A slim press tool has a pin whose 8 mm shank is pushed back with up to 30 kN. The steel behind it is plain C45 and would dent. Design the piece that lies between them.

The datum is the joint between the tool's holder and the adapter behind it. The adapter has a 20 mm bore, 10 mm deep, with a flat floor. The holder has a 20 mm bore that reaches 18.2 mm forward. The pin's flat end, which has 0.5 mm edges, stands 18 mm ahead of the joint. The thrust must go from the pin to the adapter's floor and not into the holder. The holder has no other spigot, so this piece also centres it on the adapter.

The load repeats up to five times a minute over two shifts. Make 300 a year.

The pin's end touches on a circle of 7 mm, so it bears with 30,000 / 38.5 = 780 N/mm². C45 would yield under that. A plug that fills the bore passes the same load to the floor over 18 mm: 30,000 / 254 = 118 N/mm², which C45 carries easily.

The plug itself has to stand the 780, so it is O1 tool steel, hardened through. It is parted from bar, hardened, then ground on its round and both ends, because a tilted end would load the slim pin to one side.

Its length is 10 + 18 = 28 mm. That stops 0.2 mm short of the step in the holder's bore, and the holder stays out of the thrust. The diameter is 19.98 mm, close enough in both bores to centre the holder. Edges of 1 mm guide it in.

The part in FreeCAD (millimetres):

```python
"""Backing plug. Hardened. It spreads the pin's thrust over the floor of the adapter's bore, and centres the holder.
Z = 0 is its rear end, on that floor, 10 mm behind the joint; Z runs forward, toward the pin."""

import FreeCAD as App
import Part
from FreeCAD import Vector

LEAD_IN = 1
SLIP = 0.02
TOOL_BORE = 20
TOOL_BORE_L = 10
TOOL_HOLDER_L = 32
BOSS_L = 16
PIN_SHANK_L = 30
BACKING_SUNK = TOOL_HOLDER_L + BOSS_L - PIN_SHANK_L  # how far the backing plug reaches into the holder
BACKING_L = TOOL_BORE_L + BACKING_SUNK

d = TOOL_BORE - SLIP
length = BACKING_L
edge = LEAD_IN

piece = Part.makeCylinder(d / 2, length)
piece = piece.makeChamfer(edge, [e for e in piece.Edges if len(e.Vertexes) == 1])

result = piece
Part.show(result)
```
